Needed: the rolling shell of a conveyor's idler, 400 a year.

The belt is 280 mm wide and runs at 1 m/s. Its inner face must pass 25 mm from the idler's axis. Along its middle it has a guide strip, 6 wide and 3 high, which has to keep the belt on track here.

A bearing head is pressed into each end. Its spigot is 40.05 mm across and 14 mm long; behind it is a collar, 49.6 across and 2 thick, that comes to rest on the shell's end. Over both collars the idler measures 280 mm. A 16 mm shaft stands still inside.

Belt pull puts up to 450 N on the idler, and a parcel another 200 N at right angles to it. Dry, with paper dust.

The shell is a 50 mm tube, 276 mm long: 280 less two collars. Aluminium 6061 keeps the turning mass low, and drawn tube leaves little to machine.

Pull and parcel combine to √(450² + 200²) = 492 N. Spread over the length, that bends the middle with 492 x 0.276/8 = 17 N m. The middle is also the weakest place, since the guide groove is there: 7 mm wide and down to 43 mm diameter, so the strip has 0.5 mm a side and does not touch bottom. With a 38 mm bore, 2.5 mm of wall is left and the stress is about 6 MPa.

Each end is bored to 40 mm, 15 mm deep, which gives the heads 0.05 mm of press and 1 mm of room behind. A small chamfer leads them in.

The part in FreeCAD (millimetres):

```python
"""Idler tube."""

import FreeCAD as App
import Part
from FreeCAD import Vector

ROLLER_D = 50
GUIDE_W = 6
GUIDE_H = 3
IDLER_L = 276
IDLER_BORE = 38
HEAD_BORE = 40
HEAD_L = 14


def lathe_section(outside, inside):
    """Half the section of a round piece, from its (diameter, z) points outside and in the bore, both with z rising."""
    points = [Vector(d / 2, 0, z) for d, z in outside + inside[::-1]]
    return Part.Face(Part.makePolygon(points + points[:1]))


TUBE_IN = [(HEAD_BORE + 1, -IDLER_L / 2), (HEAD_BORE, 0.5 - IDLER_L / 2), (HEAD_BORE, HEAD_L + 1 - IDLER_L / 2), (IDLER_BORE, HEAD_L + 1 - IDLER_L / 2)]
GROOVE_W, GROOVE_D = GUIDE_W + 1, ROLLER_D - 2 * GUIDE_H - 1


def mirrored(points):
    return points + [(d, -z) for d, z in points[::-1]]


def roller_section(length):
    return mirrored([(ROLLER_D, -length / 2), (ROLLER_D, -GROOVE_W / 2), (GROOVE_D, -GROOVE_W / 2)])


tube = lathe_section(roller_section(IDLER_L), mirrored(TUBE_IN)).revolve(Vector(0, 0, 0), Vector(0, 0, 1), 360)

result = tube
Part.show(result)
```
